Piston of a double-acting air cylinder, 10 bar, 804 N. Datum: its rod-side face.

- Bore: 32 H9, anodised aluminium, which the piston's metal must not touch. Outside guides take the side load.
- Rod: 12 f8, entering 2 mm, then an M8 x 1 stud 13.5 mm long. The rod is held by a key in the end of the stud while the piston is tightened. Anaerobic adhesive locks and seals pilot and thread.
- Rings to carry: split wear band 4 mm wide and 1.45 mm thick (sold as 1.42 to 1.48); two-way seal 32 x 24 x 3.25 mm; split magnet 31 x 25 x 3 mm, read by switches outside the bore.
- Stops: rubber rings, 20 to 28.5 mm in diameter, 36 mm apart face to face. The stroke between them is 20 mm, with 0.4 J at each end.
- -5 to 60 °C.
- 4,000 a year.

The stops leave 36 - 20 = 16 mm for the piston, and three rings must share it. From the rod side come the wear band, the seal and the magnet, in grooves 4.2, 3.5 and 3.2 mm wide with 1.1 mm lands between them.

Aluminium 6061-T6 is light, turns well and doesn't short-circuit the magnet's field as steel would. Grooves, pilot and thread are turned in one chucking, so the rings run true to the rod.

The lands are 31.6 mm in diameter, 0.2 mm clear of the bore all round. The band stands out to 31.9 mm and touches first.

A 12 H7 pilot, 2 mm deep, centres the piston on the rod, and the M8 x 1 thread behind it takes the pull. Two 3 mm holes, 15 mm apart in the rear face, take a pin spanner. They lie inside the 20 mm circle where the rubber stop begins.

CAD program (FreeCAD, mm):

```python
"""Piston. The rod side lies at z = 0."""

import FreeCAD as App
import Part
from FreeCAD import Vector

BORE = 32
BREAK = 0.3
PISTON_D, PISTON_L = 31.6, 16
FRONT_LAND, MID_LAND = 1.4, 1.1
BAND_GROOVE_D = 29
BAND_GROOVE_W = 4.2
SEAL_GROOVE_D = 24
SEAL_GROOVE_W = 3.5
MAGNET_BORE = 25
MAGNET_GROOVE_W = 3.2
PILOT_D, PILOT_DEPTH = 12, 2  # 12 H7, centres the piston on its rod
SPANNER_HOLE_D, SPANNER_HOLE_DEPTH, SPANNER_HOLE_PITCH = 3, 4, 15  # two holes for a pin spanner
STUD_D = 8
BAND_GROOVE_FIT = [-0.033, 0]  # 29 h8: the band has 0.04 to 0.26 of play in the bore
SEAL_GROOVE_FIT, MAGNET_GROOVE_FIT = [-0.052, 0], [-0.052, 0]  # 24 h9, 25 h9
BAND_GROOVE_Z = FRONT_LAND
SEAL_GROOVE_Z = BAND_GROOVE_Z + BAND_GROOVE_W + MID_LAND
MAGNET_GROOVE_Z = SEAL_GROOVE_Z + SEAL_GROOVE_W + MID_LAND
PISTON_GROOVES = [
    (BAND_GROOVE_D, BAND_GROOVE_Z, BAND_GROOVE_W, BAND_GROOVE_FIT),
    (SEAL_GROOVE_D, SEAL_GROOVE_Z, SEAL_GROOVE_W, SEAL_GROOVE_FIT),
    (MAGNET_BORE, MAGNET_GROOVE_Z, MAGNET_GROOVE_W, MAGNET_GROOVE_FIT),
]


def ring(bore, d, z, width):
    base = Vector(0, 0, z)
    return Part.makeCylinder(d / 2, width, base).cut(Part.makeCylinder(bore / 2, width, base))


piston = Part.makeCylinder(PISTON_D / 2, PISTON_L)
piston = piston.cut(Part.makeCylinder(STUD_D / 2, PISTON_L))
piston = piston.cut(Part.makeCylinder(PILOT_D / 2, PILOT_DEPTH))
end_edges = [
    e for e in piston.Edges
    if abs(e.CenterOfMass.z) < 1e-4 or abs(e.CenterOfMass.z - PISTON_L) < 1e-4
]
piston = piston.makeChamfer(BREAK, end_edges)

# Grooves of wear band, seal and magnet
for d, z, width, _ in PISTON_GROOVES:
    piston = piston.cut(ring(d, BORE, z, width))

# Holes for a pin spanner
for x in (-SPANNER_HOLE_PITCH / 2, SPANNER_HOLE_PITCH / 2):
    base = Vector(x, 0, PISTON_L - SPANNER_HOLE_DEPTH)
    piston = piston.cut(Part.makeCylinder(SPANNER_HOLE_D / 2, SPANNER_HOLE_DEPTH, base))

result = piston
Part.show(result)
```
